Slider that flaps both wings of a toy bird from one eccentric. Datum: crank axis; x across from the middle plane, y back, z up. Sizes in mm.
- Eccentric: 10 across, throw 2.5, 3.4 thick, from x -9.75 to -13.15.
- Guides: two slots, each 3.5 high, at z -12.5 and 13. They take a bar at most 6.1 wide, from x 0.1, and 2 thick, at y 12.9 to 14.9.
- Wing levers: pivots at x ±38. Each has a fork slot 3.2 wide at x ±26, between y 16.2 and 19.8. Mid-stroke height: z 0.
- Load: each wing rests on its fork with 0.3 N.
- A child may hold a wing at its stop while the crank turns. The fork then stands about 6 from where the slider wants it; with both wings held, the crank may see at most 17 mN m.
- 125 rpm, greased. 200,000 a year.

Two held wings may ask 17 mN m at 2.5 mm throw, or 6.8 N in all. The slider therefore has to be stiff in its guides and soft towards the wings.

Each wing's pin stands on a leaf 1.3 mm thick. It tapers from 8 mm wide at the middle web to 2 mm near the pin, so it is stressed evenly. It gives about 0.5 N/mm: the wing's weight bends it 0.6 mm, and 6 mm of bending takes 3 N. That makes 3 x 23.8 N mm on a 7.7 x 1.3 mm root, 33 MPa before notch effect, with 1 mm radii there. They pull hardest at the end of the stroke, where the eccentric has no lever. Two leaves load the crank most about 1.1 mm past mid-stroke: bent 4.6 mm, they pull with 4.6 N in all on a lever of 2.25 mm, which makes 10 mN m. That leaves over 6 mN m for friction at the eccentric and in the guides.

Acetal springs back and slides well, so one moulding does it all. Two prongs, 2.6 mm thick at the root, hold the eccentric. Draft opens the gap between them from 10.12 mm there to about 10.4 mm at the crank axis. They reach 5 mm past the crank axis, as its centre swings 2.5 mm that way. The 6 x 2 mm stem runs on above and below to stay in both guides. The pins are 2.95 mm at their tips.

CAD program (CadQuery, mm):

```python
"""Wing yoke. A slide behind the crank, with a fork for the eccentric. Each wing's pin stands on a leaf of 0.5 N/mm: the wing's weight
bends it 0.6 mm, and a wing forced against its stop at the far end of the stroke 6 mm, with 3 N and 40 MPa.
The origin isn't the brief's datum: here the crank axis lies at y -22, z 113. The yoke is drawn with the eccentric at 125 degrees, 2 mm above mid-stroke."""

from math import cos, radians, sin, tan
import cadquery as cq

DEEP_DRAFT = 0.6  # degrees, on the prongs and the pins
WING_X, WING_Y, WING_Z, WING_LEVER, WING_HUB = 38, -4, 115, 12, 4  # pivot
THROW = 2.5
ECCENTRIC_D = 10
ECCENTRIC_ANGLE = 125
BOX_ROOM = 8
BOX_WALL = 1.5
BOX_HALF = BOX_ROOM + BOX_WALL
YOKE_Y, YOKE_T, YOKE_STEM, YOKE_PIN_D = -9.1, 2, 6, 3
YOKE_Z0, YOKE_Z1, YOKE_WEB, YOKE_LEAF_T, YOKE_ROOT_R = 99.5, 132.6, 2.4, 1.3, 1
YOKE_LEAF = [(YOKE_WEB / 2, 8), (18.5, 2.5), (22, YOKE_T)]  # x and width: it tapers so that it is evenly stressed


def polar(start, length, angle):
    return start[0] + length * cos(radians(angle)), start[1] + length * sin(radians(angle))


CRANK = (-22, 113)
ECCENTRIC = polar(CRANK, THROW, ECCENTRIC_ANGLE)


def facing(x, y, z):
    """A workplane that looks forward: its own x and y are the product's x and z."""
    return cq.Workplane("XZ", origin=(x, y, z))


def block(x0, x1, y0, y1, z0, z1):
    corner = (min(x0, x1), min(y0, y1), min(z0, z1))
    return cq.Workplane(origin=corner).box(abs(x1 - x0), abs(y1 - y0), abs(z1 - z0), centered=False)


pin_x, gap, prong = WING_X - WING_LEVER, ECCENTRIC_D / 2 + 0.06, 2.6
x0, x1, z = -BOX_HALF - 3.8, -BOX_HALF - 0.7, ECCENTRIC[1]
middle, back = 0.15 + YOKE_STEM / 2, YOKE_Y + YOKE_T

plan = [*((x, YOKE_Y + width) for x, width in YOKE_LEAF), (pin_x, back), (pin_x, YOKE_Y)]
outline = cq.Workplane("XY").polyline(plan + [(-x, y) for x, y in reversed(plan)]).close().extrude(YOKE_Z1)
leaves = facing(0, YOKE_Y, WING_Z).rect(2 * pin_x, YOKE_LEAF_T).extrude(-YOKE_LEAF[0][1])
yoke = (
    facing(0, YOKE_Y, WING_Z)
    .rect(YOKE_WEB, 2 * (gap + prong / 2))
    .extrude(-YOKE_LEAF[0][1])
    .union(leaves)
    .edges("|Y")
    .edges(cq.selectors.BoxSelector((-YOKE_WEB, YOKE_Y - 1, WING_Z - YOKE_LEAF_T), (YOKE_WEB, 0, WING_Z + YOKE_LEAF_T)))
    .fillet(YOKE_ROOT_R)
    .intersect(outline)
)

pin_end = WING_Y + WING_HUB / 2 + 0.6
pin_r, pin_length = (YOKE_PIN_D - 0.05) / 2, pin_end - back
for way, end in ((1, YOKE_Z1), (-1, YOKE_Z0)):
    z0, z1 = z + way * gap, z + way * (gap + prong)
    finger = (
        facing((x0 + x1) / 2, YOKE_Y, (z0 + z1) / 2)
        .rect(x1 - x0, prong)
        .extrude(YOKE_Y - CRANK[0] + THROW + 2.5, taper=DEEP_DRAFT)
    )
    seat = facing(way * pin_x, YOKE_Y, WING_Z).circle((YOKE_PIN_D + 0.4) / 2).extrude(-YOKE_T)
    pin = cq.Solid.makeCone(
        pin_r,
        pin_r + pin_length * tan(radians(DEEP_DRAFT)),
        pin_length,
        cq.Vector(way * pin_x, pin_end, WING_Z),
        cq.Vector(0, -1, 0),
    )
    yoke = (
        yoke.union(block(middle - YOKE_STEM / 2, middle + YOKE_STEM / 2, YOKE_Y, back, z0, end))
        .union(block(x0, middle, YOKE_Y, back + 1.5, z0, z1))
        .union(finger)
        .union(seat)
        .union(cq.Workplane(obj=pin))
    )

result = yoke
```
